Four of these lock the telescoping legs of a hand truck. Distances are along the pin's axis from where the slider's axis crosses it; forward is toward the lock hole.

- Holes are 5.5 mm, in steel walls whose inner face is 10.2 to 10.3 mm forward. In one position the pin must also enter a second wall, at 12.2 mm.
- Drawn back, it must clear the first wall by 0.5 mm or more.
- The slider, 7 x 4.4 mm, crosses the pin. At rest its rear face is 2.1 mm forward; over 7 mm of travel its ramp, 36 degrees to the travel, moves that contact 4.9 mm back.
- A spring, 4.5 mm outside and 3.7 mm inside, pushes from 10.8 mm behind and needs 9.8 mm of length with the pin out.
- The passage narrows from 9.3 x 5.9 mm at the front to 8.8 x 5.4 mm at 9.9 mm behind.
- Shear: 160 N.
- 400,000 a year.

A round nose, a window and a ramp in a piece 19 mm long would take several cuts in bar. At 400,000 a year, zinc die casting makes them in one shot, and tumbling takes off the flash.

The nose is 4.8 mm across and ends 14.3 mm forward. It reaches 4 mm past the first wall's inner face and 2.1 mm past the second's; drawn back, it clears the first by 0.8 mm or more. 160 N on its 18 mm² is 9 MPa.

The body is 8.4 x 5 mm, with a window 4.8 mm wide for the slider. The window's rear wall slopes to match the ramp, so the two bear on a face instead of an edge. At rest that wall lies on the slider, which sets how far the pin comes out.

The spring sits on a short peg between two legs. They run 3.7 mm back past its seat, so the ramp's push can't tip the pin in its passage.

The model, in FreeCAD:

```python
"""Lock pin. The slider passes through its window and draws it back by the sloping wall"""

import math

import FreeCAD as App
import Part
from FreeCAD import Vector

PLAY = 0.2
STROKE, IDLE, THROW = 7, 0.2, 4.9  # the slider's stroke, its idle start, and the pin's throw
SLOPE = THROW / (STROKE - IDLE)
PIN_D = 5
PIN_W = 8.4
PIN_TAIL = -1
PIN_HEEL = -4.7
PIN_TIP = 14.3
SLIDER_W, SLIDER_T, RAMP_X = 7, 4.4, 2.1

front = SLIDER_W / 2 + THROW + 0.3
nose = front + 1.1
draft = PIN_D / 2 * math.tan(math.radians(2))


def outline(inset, z):
    """The block's corners at height z, with every side moved inward by inset"""
    shift = inset * math.tan(math.radians(22.5))
    side = PIN_W / 2 - inset
    slot = PIN_D / 2 + inset
    corner = PIN_W / 2 - 1.5 - shift
    return [
        Vector(PIN_TAIL + inset, -slot, z),
        Vector(PIN_HEEL + inset, -slot, z),  # its sides run on past the spring, so that the ramp can't tip it
        Vector(PIN_HEEL + inset, -side, z),
        Vector(nose - 1.5 - shift, -side, z),
        Vector(nose - inset, -corner, z),
        Vector(nose - inset, corner, z),
        Vector(nose - 1.5 - shift, side, z),
        Vector(PIN_HEEL + inset, side, z),
        Vector(PIN_HEEL + inset, slot, z),
        Vector(PIN_TAIL + inset, slot, z),
    ]


def polygon(points):
    """A closed wire through the points"""
    return Part.makePolygon(points + points[:1])


base = outline(0, 0)
top = outline(draft, PIN_D / 2)
faces = [Part.Face(polygon(base)), Part.Face(polygon(top))]
for i in range(len(base)):
    faces.append(Part.Face(polygon([base[i - 1], base[i], top[i], top[i - 1]])))
upper = Part.Solid(Part.Shell(faces))

# the slot's inner corners widen upward as cones
round_corner = Part.Face(polygon([
    Vector(PIN_TAIL, PIN_D / 2, 0),
    Vector(PIN_TAIL + draft, PIN_D / 2, PIN_D / 2),
    Vector(PIN_TAIL + 1, PIN_D / 2, PIN_D / 2),
    Vector(PIN_TAIL + 1, PIN_D / 2, 0),
])).revolve(Vector(PIN_TAIL, PIN_D / 2, 0), Vector(0, 0, 1), 90)
upper = upper.fuse([round_corner, round_corner.mirror(Vector(0, 0, 0), Vector(0, 1, 0))]).removeSplitter()

lower = Part.makeLoft([polygon(base), polygon(outline(draft, -PIN_D / 2))], True, True)

shaft = Part.Face(polygon([
    Vector(PIN_TAIL - 1.5, 0, 0),
    Vector(PIN_TIP, 0, 0),
    Vector(PIN_TIP, PIN_D / 2 - 0.5, 0),
    Vector(PIN_TIP - 0.4, PIN_D / 2 - 0.1, 0),
    Vector(front, PIN_D / 2 - 0.1, 0),
    Vector(front, 1.6, 0),
    Vector(PIN_TAIL - 1.5, 1.6, 0),
])).revolve(Vector(0, 0, 0), Vector(1, 0, 0), 360)

window_y = SLIDER_T / 2 + PLAY
window = Part.Face(polygon([
    Vector(RAMP_X - 0.1, -window_y, -3),
    Vector(front + 0.1, -window_y, -3),
    Vector(front, -window_y, 0),
    Vector(front + 0.1, -window_y, 3),
    Vector(RAMP_X - 3 * SLOPE, -window_y, 3),
    Vector(RAMP_X, -window_y, 0),
])).extrude(Vector(0, 2 * window_y, 0))

result = upper.fuse(lower).removeSplitter().fuse(shaft).removeSplitter().cut(window).removeSplitter()
Part.show(result)
```
